This short vertical shaft carries a two-step belt wheel in a robot's roll drive. Datum: top face of the lower bearing at z = 0, z up.
- Two bearings 6900 (bore 10 mm, 6 mm high) at z = -6 to 0 and z = 33 to 39. A shoulder may touch only their inner rings, up to 13.8 mm across.
- The wheel has a 12 mm H7 bore and fills z = 1 to 30.5. It goes on from below and must never slip or creep.
- The upper belt, 15 mm wide, runs on 24.3 mm tips and ends at z = 30. The wheel has no rim there, so the shaft must keep the belt from climbing off.
- The belt pulls with 530 N at z = 22.5. Both belts drive the wheel itself.
- 930 rpm, both directions. 500 a year.

Since both belts act on the wheel, the shaft only bends. With bearing centres 39 mm apart, the moment is 530 × 25.5 × 13.5 / 39 = 4700 N mm, or 28 N/mm² in 12 mm of steel. Strength is no issue; fits are.

The wheel's seat is 12.03 mm, a press fit in the 12 mm bore. The journals are 10.01 mm, a light press in the bearings. I turn the shaft from C45 with stock on these three, harden it, and grind them in one setting so that they run true to each other. Plain ends would give it nothing to run on, so each has a 60° centre hole, 2 mm in bore and 4.25 mm at the mouth. A grinding wheel leaves a sharp corner round, and a round over 0.3 mm would hold a bearing off its shoulder. So each ground length has a groove 1 mm wide and 0.2 mm deep against its shoulder: at z = -1 to 0, 29.5 to 30.5 and 33 to 34. A groove takes at most 1 mm of seat from a bearing or the wheel, and the belt's pull bends the shaft there with 15 N/mm² at most.

At z = 30.5 a rim 29.1 mm across and 1.5 mm thick does two jobs: the wheel is pressed up against it, and it stands 2.4 mm over the tooth tips to hold the belt down.

Above it a 13.5 mm collar meets the upper bearing's inner ring and keeps the rim 1 mm away. Below, the seat's own step is the shoulder.

CAD program (CadQuery, mm):

```python
"""Idler shaft."""

import math
import cadquery as cq

LEAD_IN = 0.5
BELT_PITCH = 5
PITCH_LINE = 0.57
RIM_T = 1.5
RIM_H = 2.4
IDLER_D = 12
JOURNAL_D = 10
BEARING_T = 6
JOURNAL_GRIP = 0.01
WHEEL_GRIP = 0.03
RELIEF_W, RELIEF_DEPTH = 1, 0.2  # grooves where the ground lengths meet their shoulders
CENTRE_D, CENTRE_MOUTH, CENTRE_DEPTH = 2, 4.25, 4  # 60 degree centre holes, for grinding
IDLER_WHEEL_WIDTH = 10
IDLER_PINION_TEETH, IDLER_PINION_WIDTH = 16, 16


def tip_radius(teeth):
    return teeth * BELT_PITCH / math.tau - PITCH_LINE


IDLER_COLLAR_D, IDLER_GAP, IDLER_STEP, IDLER_SPAN = 13.5, 1, 2, 33  # step: the pinion's lower flange, which keeps the second belt off the wheel
PINION_Z = IDLER_WHEEL_WIDTH + IDLER_STEP  # on the idler wheel


def chamfered(corners):
    """A turning profile of (radius, z) corners; a third number breaks that corner."""
    points = []
    for before, (r, z, *size), after in zip(corners[-1:] + corners[:-1], corners, corners[1:] + corners[:1]):
        ways = [(cq.Vector(*other[:2]) - cq.Vector(r, z)).normalized() for other in (before, after)]
        points += [(r + size[0] * way.x, z + size[0] * way.y) for way in ways] if size else [(r, z)]
    return points


def turned(corners):
    """Revolves a turning profile about z."""
    return cq.Workplane("XZ").polyline(chamfered(corners)).close().revolve(360, (0, 0, 0), (0, 1, 0))


PINION_TOP, PINION_RIM = PINION_Z + IDLER_PINION_WIDTH, tip_radius(IDLER_PINION_TEETH) + RIM_H
IDLER_RIM_Z = IDLER_GAP + RIM_T + PINION_TOP


def idler_shaft_profile():
    """The wheel is pressed on up to the rim, which is the pinion's upper flange."""
    journal, seat, collar = (JOURNAL_D + JOURNAL_GRIP) / 2, (IDLER_D + WHEEL_GRIP) / 2, IDLER_COLLAR_D / 2
    journal_root, seat_root = journal - RELIEF_DEPTH, seat - RELIEF_DEPTH
    cone = (CENTRE_MOUTH - CENTRE_D) / 2 / math.tan(math.radians(30))
    centre = [(0, CENTRE_DEPTH), (CENTRE_D / 2, CENTRE_DEPTH), (CENTRE_D / 2, cone), (CENTRE_MOUTH / 2, 0)]  # (radius, depth)
    return [*[(r, depth - BEARING_T) for r, depth in centre], (journal, -BEARING_T, LEAD_IN), (journal, -RELIEF_W), (journal_root, -RELIEF_W), (journal_root, 0),
            (seat, 0, 0.3), (seat, IDLER_RIM_Z - RELIEF_W), (seat_root, IDLER_RIM_Z - RELIEF_W), (seat_root, IDLER_RIM_Z), (PINION_RIM, IDLER_RIM_Z, 0.3), (PINION_RIM, IDLER_RIM_Z + RIM_T, 0.3),
            (collar, IDLER_RIM_Z + RIM_T), (collar, IDLER_SPAN), (journal_root, IDLER_SPAN), (journal_root, IDLER_SPAN + RELIEF_W), (journal, IDLER_SPAN + RELIEF_W),
            (journal, IDLER_SPAN + BEARING_T, LEAD_IN), *[(r, IDLER_SPAN + BEARING_T - depth) for r, depth in reversed(centre)]]


result = turned(idler_shaft_profile())
```
